- Turns a robot's wheel about a vertical axis and carries its forks and drive shafts. Datum: that axis, and the underside of the main bearing.
- Main bearing: 80 x 100 x 10 mm, inner ring 89 mm outside. Its fixed housing is 12.7 mm high, with a 95 mm opening above the bearing.
- Steering pinion: 16 teeth, module 1.25, 55 mm from the axis, 13.5 to 20.5 mm up. A 72-tooth sensor gear meshes at 90 mm.
- Drive shafts: one on the axis in one flanged 8 x 16 x 5 bearing, one 26.25 mm away in two. Their gears start 22.1 mm up, over a 1.1 mm flange and a 0.5 mm shoulder.
- Two forks, 8 mm thick and 59 mm wide, hang from the datum face with their middles 29 mm either side of the axis. They set a bevel mesh, so they must return to place after a wheel change.
- Steering torque 10 N m at peak. Indoors.
- Four a year.

One piece holds teeth, bearing spigot and shaft seats, so that they stay true to one another. It is 7075-T6, turned, hobbed and then bored.

The spigot is 80.016 mm, a light press in the ring. An 85 mm shoulder touches only the inner ring. The 72 teeth start at 13.5 mm, 0.8 mm over the housing, and are 7 mm wide to match the pinion. At peak they carry 10 / 0.045 = 222 N.

The top at 20.5 mm leaves exactly the flange and shoulder under the drive gears. The shaft bores are 15.992 mm for a press fit.

Each fork gets two M4 screws, 22 mm either side of its middle, with heads sunk 4.5 mm. Two 3 mm dowels at 15.5 mm bring it back to the same place; their holes are reamed in a jig. Three windows, two of 20 mm and one of 16 mm, take out about 48 g.

The model, in FreeCAD:

```python
"""Steering gear."""

import math
import FreeCAD as App
import Part
from FreeCAD import Vector

LEAD_IN = 0.4  # chamfer of seats and spigots
SEAT_FIT = 0.008
M4_CLEAR = 4.5
SMALL_D = 16
SMALL_SEAT = SMALL_D - SEAT_FIT


def polar(r, degrees, z=0):
    return Vector(r * math.cos(math.radians(degrees)), r * math.sin(math.radians(degrees)), z)


GEAR_M, BACKLASH = 1.25, 0.12
STEER_TEETH, PINION_TEETH, OFFSET_TEETH = 72, 16, 26
OFFSET = GEAR_M * (PINION_TEETH + OFFSET_TEETH) / 2
RING_BORE = 80
RING_B = 10
RING_SHOULDER = 85
STEER_H, STEER_FACE = 20.5, 7  # the steering gear's height over the main bearing's underside, and the width of its teeth
STEER_WINDOWS = [((25, 0), 20), ((-25, 0), 20), ((0, -26), 16)]
FORK_Y = 25
FORK_T = 8
FORK_SCREW = 22
FORK_SCREWS = [(x * FORK_SCREW, y * (FORK_Y + FORK_T / 2)) for x in (1, -1) for y in (1, -1)]
FORK_DOWEL = 15.5
DOWEL_D = 3
DOWEL_DEPTH = 6
DOWEL_PLAY = 0.02
FORK_DOWELS = [(x * FORK_DOWEL, y * (FORK_Y + FORK_T / 2)) for x in (1, -1) for y in (1, -1)]


def holes(points, d, z=200, depth=400):
    """Cutters for upright holes: right through, or depth below z."""
    return [Part.makeCylinder(d / 2, depth, Vector(x, y, z - depth)) for x, y in points]


def lead_in(points, d, z, side=1):
    """Cutters that chamfer the mouths of bores on the face at z that looks up (1) or down (-1)."""
    return [
        Part.makeCone(d / 2, d / 2 + 2 * LEAD_IN, 2 * LEAD_IN, Vector(x, y, z - side * LEAD_IN), Vector(0, 0, side))
        for x, y in points
    ]


def flank(teeth, module):
    """Root, foot, middle and tip of an involute flank, as (radius, degrees from the tooth's middle)."""
    pitch, pressure = module * teeth / 2, math.radians(20)
    base, root, tip = pitch * math.cos(pressure), pitch - 1.25 * module, pitch + module
    involute = lambda a: math.tan(a) - a
    half = lambda r: math.degrees((math.pi * module - BACKLASH) / 4 / pitch + involute(pressure) - involute(math.acos(min(base / r, 1))))
    foot = max(base, root + 0.3 * module)
    return [(r, half(r)) for r in (root, foot, (foot + tip) / 2, tip)]


def spur(teeth, z=0):
    """A spur gear's outline, a tooth on +x."""
    (root, a0), (foot, a1), (mid, a2), (tip, a3) = flank(teeth, GEAR_M)
    step = 360 / teeth
    edges = []
    for t in (k * step for k in range(teeth)):
        edges.append(Part.makeLine(polar(root, t - a0, z), polar(foot, t - a1, z)))
        edges.append(Part.Arc(polar(foot, t - a1, z), polar(mid, t - a2, z), polar(tip, t - a3, z)).toShape())
        edges.append(Part.Arc(polar(tip, t - a3, z), polar(tip, t, z), polar(tip, t + a3, z)).toShape())
        edges.append(Part.Arc(polar(tip, t + a3, z), polar(mid, t + a2, z), polar(foot, t + a1, z)).toShape())
        edges.append(Part.makeLine(polar(foot, t + a1, z), polar(root, t + a0, z)))
        edges.append(Part.makeLine(polar(root, t + a0, z), polar(root, t + step - a0, z)))
    return Part.Face(Part.Wire(edges))


teeth_z, c = STEER_H - STEER_FACE, LEAD_IN
spigot = RING_BORE / 2 + SEAT_FIT
gear = Part.makeCone(spigot - c, spigot, c)
gear = gear.fuse(Part.makeCylinder(spigot, RING_B - c, Vector(0, 0, c)))
gear = gear.fuse(Part.makeCylinder(RING_SHOULDER / 2, teeth_z - RING_B, Vector(0, 0, RING_B)))
gear = gear.fuse(spur(STEER_TEETH, teeth_z).extrude(Vector(0, 0, STEER_FACE))).removeSplitter()

gear = gear.cut(holes([(0, 0), (0, OFFSET)], SMALL_SEAT))
gear = gear.cut(lead_in([(0, 0), (0, OFFSET)], SMALL_SEAT, STEER_H))
gear = gear.cut(lead_in([(0, OFFSET)], SMALL_SEAT, 0, -1))
gear = gear.cut(holes(FORK_SCREWS, M4_CLEAR))
gear = gear.cut(holes(FORK_SCREWS, 8, STEER_H, 4.5))
gear = gear.cut(holes(FORK_DOWELS, DOWEL_D + DOWEL_PLAY, DOWEL_DEPTH, DOWEL_DEPTH))
for at, d in STEER_WINDOWS:
    gear = gear.cut(holes([at], d))

result = gear.removeSplitter()
Part.show(result)
```
